A drain box catches chips of broken wafers on a slotted polypropylene screen. This part shuts the box's hatch and pulls the screen out like a drawer. All positions are from the hatch's centre.

- Hatch: 156 wide, 30 high, in a flat front 210 wide that reaches 48 above and 77 below the centre.
- Four M6 threads in that front, at 96 to each side and 17 up and down, take thumb screws worked by hand.
- Between lid and front lies a sponge gasket, 3 thick, squeezed to 2.
- The screen is 143.6 wide and 5 thick, lies level with its underside 15 below the centre, and enters the lid by 2.5. It is fixed to the lid for good.
- Splashing deionised water without pressure, up to 17 l/min through the box.
- 150 a year.

Since the screen is polypropylene and stays on the lid, the lid is polypropylene too, and the two are welded. The bead runs along the screen's top only: its underside is level with the hatch's sill, and the lid stands just 2 off the front, so a bead below would strike the sill.

It is routed from 12.7 sheet, 210 x 56. That covers the hatch with 13 mm above and below and 27 at each side, enough land for the sponge gasket. The thickness leaves 10.2 behind the screen's groove. It does not keep the lid flat by itself: a soft sponge pushes back with some 0.03 N/mm2, or 0.8 N per mm of width, and between screws 192 apart that would bow the bare sheet (E 1300 N/mm2) by about half of the 1 mm squeeze. The welded screen stiffens it like a rib, and the sponge stays squeezed all along, which is enough against splashes. Corners are rounded to 5, as hands take hold of it.

The groove is 2.5 deep and 5.4 high for the 5 mm screen. A router leaves round ends, so it is 150.6 long. Its straight part is then 145.2, and the screen's square corners fit without being trimmed.

Four 6.6 holes pass the M6 thumb screws with enough play to find the threads by hand.

CAD program (FreeCAD, mm):

```python
"""Drain lid. Shuts the hatch in the box's front, and draws the screen out like a drawer.

Drawn lying on its outer face: x = y = 0 at the hatch's centre, y runs up and z toward the box.
HATCH_Z and SCREEN_Z are heights above the lower edge of the box's front.
"""

import FreeCAD as App
import Part
from FreeCAD import Vector

SIDES = (-1, 1)
CLEAR = {3: 3.4, 4: 4.5, 5: 5.5, 6: 6.6, 8: 9}


def corners_of(x, y):
    return [(i * x, j * y) for i in SIDES for j in SIDES]


SHEET = 12.7
DADO = 2.5
BOX_SIZE = (170, 238, 125)
BOX_EARS = 210
BOX_IN = (BOX_SIZE[0] - 2 * SHEET, BOX_SIZE[1] - 2 * SHEET)
HATCH = (156, 30)
HATCH_Z = 77
LID_HIGH = 56
LID_SCREWS = corners_of(96, 17)
SCREEN_T = 5
SCREEN_GROOVE = (BOX_IN[0] + 6, 5.4)
SCREEN_Z = HATCH_Z - HATCH[1] / 2


def block(length, width, height, radius):
    """A box centred on the z axis, its upright edges rounded."""
    box = Part.makeBox(length, width, height, Vector(-length / 2, -width / 2, 0))
    upright = [e for e in box.Edges if e.BoundBox.ZLength > height / 2]
    return box.makeFillet(radius, upright)


def holes(places, d, depth):
    return [Part.makeCylinder(d / 2, depth, Vector(x, y, 0)) for x, y in places]


def screen_groove(y):
    """In the face z = SHEET of a panel that stands across the screen's end."""
    middle = y + SCREEN_T / 2
    z = SHEET - DADO
    r = SCREEN_GROOVE[1] / 2
    end = SCREEN_GROOVE[0] / 2
    x = end - r
    a = Vector(-x, middle - r, z)
    b = Vector(x, middle - r, z)
    c = Vector(x, middle + r, z)
    d = Vector(-x, middle + r, z)
    wire = Part.Wire([
        Part.LineSegment(a, b).toShape(),
        Part.Arc(b, Vector(end, middle, z), c).toShape(),
        Part.LineSegment(c, d).toShape(),
        Part.Arc(d, Vector(-end, middle, z), a).toShape(),
    ])
    return Part.Face(wire).extrude(Vector(0, 0, DADO))


lid = block(BOX_EARS, LID_HIGH, SHEET, 5)
lid = lid.cut(holes(LID_SCREWS, CLEAR[6], SHEET))
lid = lid.cut(screen_groove(SCREEN_Z - HATCH_Z))

result = lid
Part.show(result)
```
